Propeller guard for the left side of a two-inch indoor quadcopter. Datum: craft centre, ground z = 0, left +x, nose -y; mm.
- Keeps flat walls off two propellers, 50.8 across, at (36, ±32.5). Their tips turn between z 18 and 20.
- Bolted by M2 screws from below at (13.9, -55.5), (33.4, 0) and (11.2, 56.8), clamped between z 13 and the frame at z 18.5.
- The frame's sides are at x 16.4 (nose) and 15.6 (tail); belly and tail skid carry them on below z 18.5. The frame's waist ends at x 35.9, 21 high; in its middle a foot, 8.8 wide at the root and 4.6 at the end, reaches x 37.4.
- Carries a lamp lens in each outer face: 15.4 wide, top at z 13.4, 1.4 mm screws at x 64.2, 10.5 either side of the propeller axis, seats at z 12.6. Thin lamp wires run inside.
- A wire cover seats at z 12.5, with an M2 screw at (44.5, 0).
- Load: 50 N inward on an outer face.
- Room: x up to 67.5, half the craft's width of 135.
- Need: 12,000 a year.

A 50 N squeeze must not push the ring into a blade, so I choose stiffness: PA6-GF30, injection moulded.

Each ring has a 54 mm bore, 1.6 mm clear of the tips, and an octagon outside, 62 mm across flats. The flats put a wall 5.6 mm outside the tips. In section the guard is a channel, open below, with 0.9 mm walls. It weighs less than a solid ring, leaves the mould straight and hides the lamp wires.

The walls of an open channel can spread or fold, so in each ring one thin rib crosses it squarely, on the outer diagonal. Against twist such a rib does little, so the first mouldings must be squeezed with 50 N, while the propellers are turned by hand, before the mould is passed. Two braces run from the cover's boss toward the crooks of the waist, where the ceiling is thicker. The lamp windows cut away the lower edge where knocks land, so the wall above them is thickened to about 1.3 mm. Outer walls have 1.5 degrees of draft. Three lugs 5.5 mm high fill the gap under the frame, and the screws clamp solid plastic.

The model, in CadQuery:

```python
"""Left guard."""

import math
import cadquery as cq

ROTOR_X, ROTOR_Y = 36, 32.5
DUCT_R = 27
WALL = 1.0
DRAFT = 0.6
GAP = 0.1  # between mouldings that butt
SEAM_Z = 18.5  # the frame lies above it; belly, tail skid and, but for its rise at the waist, the guard below
DECK_Z = 28
SIDES = (1, -1)
M2_CLEAR = 2.2
INSERT_D = 3
BOSS_D = 5.6
SMALL_PILOT = 1.1
SMALL_BOSS = 2.8
NOSE_SCREW, WAIST_SCREW, TAIL_SCREW = (13.9, -55.5), (33.4, 0), (11.2, 56.8)
LEDGE_TOP = 13
TAIL_X = 15.6
TAIL_CORNER_Y = 58
WAIST_END = ROTOR_X - GAP
HORN_END = (37.4, 20.7)
WAIST_SEAM = [(WAIST_END, 4.4), (HORN_END[0], 2.3)]  # x and half width of the foot on the frame's waist
DUCT_LIP = 0.6  # chamfer round the ducts' mouths
HORN_HALF = 13
CHEEK_X = 16.4
GUARD_Z, GUARD_WALL, GUARD_FLAT, GUARD_CORNER, GUARD_DRAFT, GUARD_EDGE = 11, 0.9, 31, 13.2, 1.5, 0.5
GUARD_WAIST_X, GUARD_R = 52.3, 3
GUARD_RISE = [(ROTOR_X, 21), (43, 19.3), (51.3, SEAM_Z)]
LUG_D, WAIST_NECK, BRACE_ANGLE, CROOK_L, CROOK_Z = 4.2, 2.4, 31, 10, 16.9
COVER_SCREW_X = 44.5
COVER_Z = 11.5
LENS_SCREW_X = 64.2
LENS_SCREW_Y = 10.5
LENS_EAR_Z = 11.6
LENS_HALF, LENS_X0, LENS_X1, LENS_Z, LENS_TOP = 7.7, 64, 67.8, 10, 13.4
LENS_SIDE = [(6.2, LENS_Z), (LENS_HALF, GUARD_Z), (7.2, LENS_TOP)]
LENS_CORNER = 1.1
LINTEL_T, LINTEL_HALF = 1.4, 10.2


def outline(points, radius=0, grow=0):
    """A polygon, with rounded corners, or grown all round."""
    wire = cq.Wire.makePolygon([cq.Vector(x, y, 0) for x, y in points], close=True)
    if radius:
        wire = wire.fillet2D(radius, wire.Vertices())
    if grow:
        wire = wire.offset2D(grow, "intersection")[0]
    return cq.Sketch().face(wire)


def whole(half):
    """A symmetric outline from its +x half."""
    return [*half, *((-x, y) for x, y in reversed(half))]


def upright(points, z0, z1, radius=0, grow=0, taper=0):
    """A plan, extruded from z0 to z1; it narrows toward z1."""
    return cq.Workplane("XY", origin=(0, 0, z0)).placeSketch(outline(points, radius, grow)).extrude(z1 - z0, taper=taper)


def block(x0, x1, y0, y1, z0, z1):
    return cq.Workplane("XY", origin=(x0, y0, z0)).box(x1 - x0, y1 - y0, z1 - z0, centered=False)


def turned(body, angle, x, y):
    """A body turned about the z axis, then moved to x, y."""
    return body.rotate((0, 0, 0), (0, 0, 1), angle).translate((x, y, 0))


def post(x, y, d, z0, z1, taper=0):
    """A round boss or hole from z0 to z1, of diameter d at z1; it widens toward z0."""
    h, start, way = abs(z1 - z0), cq.Vector(x, y, z0), cq.Vector(0, 0, z1 - z0)
    if taper:
        return cq.Solid.makeCone(d / 2 + lean(h, taper), d / 2, h, start, way)
    return cq.Solid.makeCylinder(d / 2, h, start, way)


def ducts(section):
    """The bores round the left propellers, revolved from a line of radius and z."""
    points = [(0, section[0][1]), *section, (0, section[-1][1])]
    bore = cq.Workplane("XZ").polyline(points).close().revolve(360, (0, 0, 0), (0, 1, 0))
    front, rear = (turned(bore, 90 * sy, ROTOR_X, sy * ROTOR_Y) for sy in (-1, 1))
    return front.union(rear)


def lean(height, angle=DRAFT):
    return height * math.tan(math.radians(angle))


def on_duct_rim(edge):
    """Whether an edge runs round the mouth of a left duct, from the seam up."""
    spots = [edge.positionAt(t) for t in (0, 0.5, 1)]
    on_bore = all(
        spot.z > SEAM_Z - GAP and abs(math.hypot(spot.x - ROTOR_X, abs(spot.y) - ROTOR_Y) - DUCT_R) < 0.2
        for spot in spots
    )
    return on_bore and abs(edge.tangentAt(0.5).z) < 0.9


def waist_reach(z0, z1, grow=0):
    """The frame's share of the left waist."""
    seam = [(WAIST_END, HORN_HALF + 1), *WAIST_SEAM]
    return upright([(0, -HORN_HALF - 1), *((x, -y) for x, y in seam), *reversed(seam), (0, HORN_HALF + 1)], z0, z1, grow=grow)


def guard_ducts(wall):
    """The back of the duct walls, which follows their lips."""
    bore = DUCT_R + wall
    return ducts([(bore, GUARD_Z - 2), (bore + lean(9), SEAM_Z - DUCT_LIP - GAP - wall), (bore + DUCT_LIP, SEAM_Z - wall), (bore + DUCT_LIP + GAP, 23)])


def guard_plan():
    """Two octagons joined by the waist, running on into the body."""
    out_x, out_y, knee = ROTOR_X + GUARD_FLAT, ROTOR_Y + GUARD_FLAT, GUARD_FLAT + GUARD_CORNER
    rear = [(GUARD_WAIST_X, ROTOR_Y - knee + GUARD_WAIST_X - ROTOR_X), (out_x, ROTOR_Y - GUARD_CORNER), (out_x, ROTOR_Y + GUARD_CORNER), (ROTOR_X + GUARD_CORNER, out_y),
            (ROTOR_X - GUARD_CORNER, out_y), (ROTOR_X - knee + TAIL_CORNER_Y - ROTOR_Y, TAIL_CORNER_Y), (5, TAIL_CORNER_Y)]
    return [*((x, -y) for x, y in reversed(rear)), *rear]


def guard_reach(wall=0):
    """Where a guard ends at nose, waist and tail."""
    nose, tail, waist = CHEEK_X + GAP + wall, TAIL_X + GAP + wall, ROTOR_X - 2 * wall
    return upright([(nose, -70), (75, -70), (75, 70), (tail, 70), (tail, 46), (waist, ROTOR_Y), (waist, -ROTOR_Y), (nose, -46)], GUARD_Z - 3, 24)


def guard_rise(wall=0):
    start, middle, end = [(x, z - wall) for x, z in GUARD_RISE]
    return (
        cq.Workplane("XZ", origin=(0, HORN_HALF, 0))
        .moveTo(*start)
        .threePointArc(middle, end)
        .lineTo(end[0] - 1, 15)
        .lineTo(ROTOR_X - 1, 15)
        .lineTo(ROTOR_X - 1, start[1])
        .close()
        .extrude(2 * HORN_HALF)
    )


def guard_room(wall=GUARD_WALL):
    """The channel in a guard's underside."""
    return (
        upright(guard_plan(), GUARD_Z - 1, SEAM_Z - wall * 1.25, GUARD_R, -wall, GUARD_DRAFT)
        .union(guard_rise(wall * 1.25))
        .intersect(guard_reach(wall))
        .cut(guard_ducts(wall))
    )


def lamp_window(play):
    """The notch for a lens in a guard's lower edge, about the middle of its flat."""
    _, (wide, low), (narrow, top) = LENS_SIDE
    notch = outline(whole([(2 * wide - narrow, 2 * low - top), (narrow, top)]), LENS_CORNER, play)
    return cq.Workplane("YZ", origin=(LENS_X0 + 1, 0, 0)).placeSketch(notch).extrude(LENS_X1 - LENS_X0)


def lug_plans():
    """The necks from a guard to its three lugs."""
    return [(NOSE_SCREW, (CHEEK_X + 0.5, NOSE_SCREW[1]), 3.4), (TAIL_SCREW, (TAIL_X + 0.5, TAIL_SCREW[1] - 1.6), 2.6), (WAIST_SCREW, (COVER_SCREW_X, 0), WAIST_NECK)]


def make_left_guard():
    """Two duct rings, round within and octagonal without, open underneath."""
    ceiling = SEAM_Z - WALL / 2
    bores = ducts([(DUCT_R - lean(2), GUARD_Z - 2), (DUCT_R + lean(12), GUARD_Z + 12)])
    rise = guard_rise().cut(bores).edges().filter(on_duct_rim).chamfer(DUCT_LIP)
    guard = (
        upright(guard_plan(), GUARD_Z, SEAM_Z, GUARD_R, taper=GUARD_DRAFT)
        .faces(">Z").edges().chamfer(GUARD_EDGE)
        .cut(bores)
        .edges().filter(on_duct_rim).chamfer(DUCT_LIP)
        .union(rise)
        .intersect(guard_reach())
        .cut(guard_room())
    )
    # lugs for the service screws
    for (x, y), (root_x, root_y), width in lug_plans():
        length, angle = math.hypot(root_x - x, root_y - y), math.degrees(math.atan2(root_y - y, root_x - x))
        neck = turned(block(0, length, -width / 2, width / 2, LEDGE_TOP, SEAM_Z), angle, x, y)
        lug = neck.union(post(x, y, LUG_D, LEDGE_TOP, SEAM_Z))
        guard = guard.union(lug).cut(post(x, y, M2_CLEAR, GUARD_Z, SEAM_Z))
    waist_rib = block(ROTOR_X, COVER_SCREW_X, -WAIST_NECK / 2, WAIST_NECK / 2, LEDGE_TOP, 22).intersect(guard_rise(WALL / 2))
    guard = guard.union(waist_rib).cut(waist_reach(SEAM_Z, DECK_Z, GAP))
    # boss of the waist cover
    guard = guard.union(post(COVER_SCREW_X, 0, BOSS_D, ceiling + 0.4, COVER_Z + WALL, DRAFT))
    guard = guard.cut(post(COVER_SCREW_X, 0, INSERT_D, COVER_Z, ceiling))
    room = guard_room(GUARD_WALL / 2)  # reaches halfway into the walls
    for sy in SIDES:
        # lamp window and the bosses of its lens
        guard = guard.cut(lamp_window(GAP).translate((0, sy * ROTOR_Y, 0)))
        for y in (sy * ROTOR_Y - LENS_SCREW_Y, sy * ROTOR_Y + LENS_SCREW_Y):
            guard = (
                guard.union(post(LENS_SCREW_X, y, SMALL_BOSS, ceiling, LENS_EAR_Z + WALL))
                .union(block(LENS_SCREW_X, LENS_SCREW_X + 2, y - 0.6, y + 0.6, LENS_EAR_Z + WALL, ceiling - 0.3))
                .cut(post(LENS_SCREW_X, y, SMALL_PILOT, LENS_EAR_Z, ceiling - 0.9))
            )
        # brace from the cover's boss to the crook of the waist, and a thicker ceiling beyond it
        crook = turned(block(DUCT_R - 4, GUARD_FLAT + 3, -CROOK_L, CROOK_L, CROOK_Z, 22), -sy * 45, ROTOR_X, sy * ROTOR_Y)
        guard = guard.union(crook.intersect(room))
        brace = turned(block(INSERT_D / 2 + 0.5, 12, -0.5, 0.5, COVER_Z + WALL + GAP, 22), sy * BRACE_ANGLE, COVER_SCREW_X, 0)
        guard = guard.union(brace.intersect(room))
        # the wall over the lamp window takes the knocks, and is thicker
        lintel = block(ROTOR_X + GUARD_FLAT - LINTEL_T, LENS_X1, sy * ROTOR_Y - LINTEL_HALF, sy * ROTOR_Y + LINTEL_HALF, LENS_TOP + GAP, SEAM_Z)
        guard = guard.union(lintel.intersect(room))
        # stiffener across the channel
        stiffener = block(DUCT_R + 0.6, GUARD_FLAT - 0.4, -0.4, 0.4, GUARD_Z + 0.5, ceiling - 0.3)
        guard = guard.union(turned(stiffener, sy * 45, ROTOR_X, sy * ROTOR_Y))
    return guard


result = make_left_guard()
```
